- Job: hold an air bellows along the back of the index finger in a therapy glove, so that pressure curls the finger and suction opens it.
- Datum: base end, on the cloth, on the centre line.
- Bellows: axis 12 mm above the cloth. Seven fold groups, 19.5 mm across and 12.5 mm long, start at 15 mm and repeat every 19 mm. The necks between them are 12 mm across.
- Base fitting: a flange 12.5 mm across fills the first 1.5 mm.
- Tip fitting: its flange faces outward at 154 mm. A 3.55 mm stud, 10 mm above the cloth, has a 5 mm head whose underside is at 155.25 mm.
- The cloth is bonded underneath on a hand last, which bends groups four to seven by 7, 15, 12 and 4 degrees.
- Motion: 15 degrees back to 90 degrees of curl, 90,000 times a year.
- Thrust: 19 N out, 12 N in.
- The next finger's unit is 21 mm away; stay within 19 mm of width.
- 20,000 a year.

The finger needs something that bends easily at the fold groups yet keeps its length under 19 N. One strip with arched ribs and two end caps does both, injection moulded straight in soft polyurethane and bent elastically over the last.

The folds reach down to 2.25 mm above the cloth, so the strip is 2 mm at its edges and, with draft, just under 2.2 mm in the middle. At 17 mm wide it carries 19 N at about 0.6 MPa.

Ribs stand only at the necks. Their 12.1 mm bores guide the bellows, and a chamfer at each mouth lets the folds slide over. The arch leaves 2.45 mm round the bore. The mould parts along the crown, so the gaps are drafted sideways, and 1.5 mm radii ease the bend where rib meets strip.

The tip cap's 2.5 mm end wall has a 3.6 mm hole in a 5.05 mm recess. The stud buttons through the soft wall, and its head then takes the suction pull.

The part in CadQuery (millimetres):

```python
"""Index carrier, drawn as the last bends it. It is moulded straight: for the mould, and for the brief's places along the strip, set its seven BENDS to 0."""

import math
import cadquery as cq

CAP, GAP, RIB = 15, 12.5, 6.5  # along the strip: end cap, fold group, rib
CARRIER_W, STRIP, AXIS_H = 17, 2, 12  # width, strip thickness, height of the bellows' axis
CAP_WALL, ROOT_R, EDGE_R, DRAFT = 2.5, 1.5, 1, 1
BUTTON_D, BUTTON_Z, BUTTON_SUNK = 5, 10, 0.25  # round mark in the end of the tip cap
BUTTON_HEAD = 1
BUTTON_HOLE = 3.6
CEMENT = 0.05
SEAT_L, SEAT_W, SEAT_SUNK = 7.5, 7, 0.15  # shallow panel in the crown of the base cap
NECK_D = 12
RIB_BORE = NECK_D + 0.1
LEAD_IN = 0.6
BENDS = {
    "Index": (0, 0, 0, 7, 15, 12, 4),
    "Long": (0, 0, 0, 13, 20, 16, 11),  # middle and ring finger
    "Little": (0, 0, 14, 18, 14),
    "Thumb": (0, 0, 0, 0, 0),
}


def length(bends):
    return 2 * CAP + len(bends) * GAP + (len(bends) - 1) * RIB


def group_start(k):
    return CAP + k * (GAP + RIB)


def pos(x=0, y=0, z=0):
    return cq.Location((x, y, z))


def turn_y(angle):
    return cq.Location((0, 0, 0), (0, 1, 0), angle)


def spine(bends, s):
    """The frame on the strip's underside, s along it: X toward the tip, Z through the ribs. The middle of the strip keeps its length."""
    frame, done = cq.Location(), 0
    for k, angle in enumerate(bends):
        run = min(s - group_start(k), GAP)
        if angle and run > 0:
            drop = GAP / math.radians(angle) - STRIP / 2
            frame = frame * pos(group_start(k) - done, 0, -drop) * turn_y(angle * run / GAP) * pos(0, 0, drop)
            done = group_start(k) + run
    return frame * pos(s - done)


def spot(frame, x=0, y=0, z=0):
    return cq.Vector((frame * pos(x, y, z)).toTuple()[0])


def spine_wire(bends, start, end):
    marks = [start, *(s for k, angle in enumerate(bends) if angle for s in (group_start(k), group_start(k) + GAP) if start < s < end), end]
    edges = []
    for a, b in zip(marks, marks[1:]):
        p, q, r = (spot(spine(bends, s)) for s in (a, (a + b) / 2, b))
        edges.append(cq.Edge.makeLine(p, r) if (p + r - q * 2).Length < 1e-6 else cq.Edge.makeThreePointArc(p, q, r))
    return cq.Wire.assembleEdges(edges)


def half_arch(width):
    """One half of a round-topped section about the bellows' axis."""
    return (
        cq.Workplane("YZ")
        .moveTo(0, 0)
        .lineTo(-width / 2, 0)
        .lineTo(-width / 2, AXIS_H)
        .tangentArcPoint((0, AXIS_H + width / 2), relative=False)
        .close()
    )


def gap_profile(bends, k):
    """The side view of the room between two ribs."""
    a, mid, b = (spine(bends, group_start(k) + run) for run in (-0.2, GAP / 2, GAP + 0.2))
    high = AXIS_H + CARRIER_W
    floor = [spot(f, z=STRIP) for f in (a, mid, b)]
    base = cq.Edge.makeThreePointArc(*floor) if bends[k] else cq.Edge.makeLine(floor[0], floor[2])
    rest = [floor[2], spot(b, z=high), spot(a, z=high), floor[0]]
    outline = cq.Wire.assembleEdges([base, *(cq.Edge.makeLine(p, q) for p, q in zip(rest, rest[1:]))])
    face = cq.Face.makeFromWires(outline)
    corners = [v for v in face.Vertices() if min((v.Center() - p).Length for p in floor) < 0.01]
    return face.fillet2D(ROOT_R, corners).outerWire()


def gap_room(bends, k):
    """The room between two ribs, from the side to just past the middle, narrowing inward."""
    depth = CARRIER_W / 2 + 1
    outer = gap_profile(bends, k).moved(pos(0, -CARRIER_W / 2 - 0.5, 0))
    inner = outer.offset2D(-depth * math.tan(math.radians(DRAFT)), "intersection")[0].moved(pos(0, depth, 0))
    return cq.Solid.makeLoft([outer, inner], True)


def core_rod(bends, out):
    """The bore through base cap and ribs, up to the tip cap's end wall."""
    return (
        cq.Workplane("YZ", origin=(-out, 0, 0))
        .moveTo(0, AXIS_H)
        .circle(RIB_BORE / 2)
        .sweep(spine_wire(bends, -out, length(bends) - CAP_WALL), transition="transformed")
    )


def button_seat(bends, out):
    """The stepped hole in the tip cap's end wall."""
    floor, wide = -BUTTON_SUNK - BUTTON_HEAD, (BUTTON_D + CEMENT) / 2
    seat = (
        cq.Workplane("XY")
        .polyline([(-CAP_WALL, 0), (-CAP_WALL, BUTTON_HOLE / 2), (floor, BUTTON_HOLE / 2), (floor, wide), (out, wide), (out, 0)])
        .close()
        .revolve(360, (0, 0, 0), (1, 0, 0))
    )
    return seat.val().moved(spine(bends, length(bends)) * pos(0, 0, BUTTON_Z))


def lead_ins(bends):
    """A chamfer at each mouth of the bore, over which the folds slide."""
    mouths = [(0, 0), *((group_start(k) + run, turn) for k in range(len(bends)) for run, turn in ((0, 180), (GAP, 0)))]
    cone = cq.Solid.makeCone(
        RIB_BORE / 2 + 1.5 * LEAD_IN, RIB_BORE / 2 - 0.5 * LEAD_IN, 2 * LEAD_IN, cq.Vector(-0.5 * LEAD_IN, 0, 0), cq.Vector(1, 0, 0)
    )
    return [cone.moved(spine(bends, s) * pos(0, 0, AXIS_H) * turn_y(turn)) for s, turn in mouths]


def carrier(bends):
    """Arched ribs and two caps on one strip that bends but hardly stretches."""
    path = spine_wire(bends, 0, length(bends))

    def reach(edge):
        return path.distance(cq.Vertex.makeVertex(*edge.positionAt(0.5).toTuple()))

    part = half_arch(CARRIER_W).sweep(path, transition="transformed")
    for k in range(len(bends)):
        part = part.cut(gap_room(bends, k))

    # crown, side and both long edges of the underside
    crown_edges = part.faces("%CYLINDER").edges("not %LINE").vals()
    side_edges = part.faces("<Y").edges().filter(lambda e: reach(e) < math.hypot(CARRIER_W / 2, AXIS_H) - 0.01).vals()
    middle_edges = part.faces(">Y").edges().filter(lambda e: reach(e) < 0.01).vals() if any(bends) else []
    part = part.newObject(side_edges + crown_edges + middle_edges).fillet(EDGE_R)

    part = part.cut(core_rod(bends, 1))
    for cone in lead_ins(bends):
        part = part.cut(cone)
    part = part.cut(button_seat(bends, 1))

    seat = (
        cq.Workplane("YZ")
        .moveTo(0, AXIS_H + CARRIER_W / 2)
        .rect(SEAT_W, CARRIER_W)
        .extrude(SEAT_L)
        .cut(cq.Workplane("YZ").moveTo(0, AXIS_H).circle(CARRIER_W / 2 - SEAT_SUNK).extrude(SEAT_L))
    )
    return part.cut(seat).mirror("XZ", union=True)


result = carrier(BENDS["Index"])
```
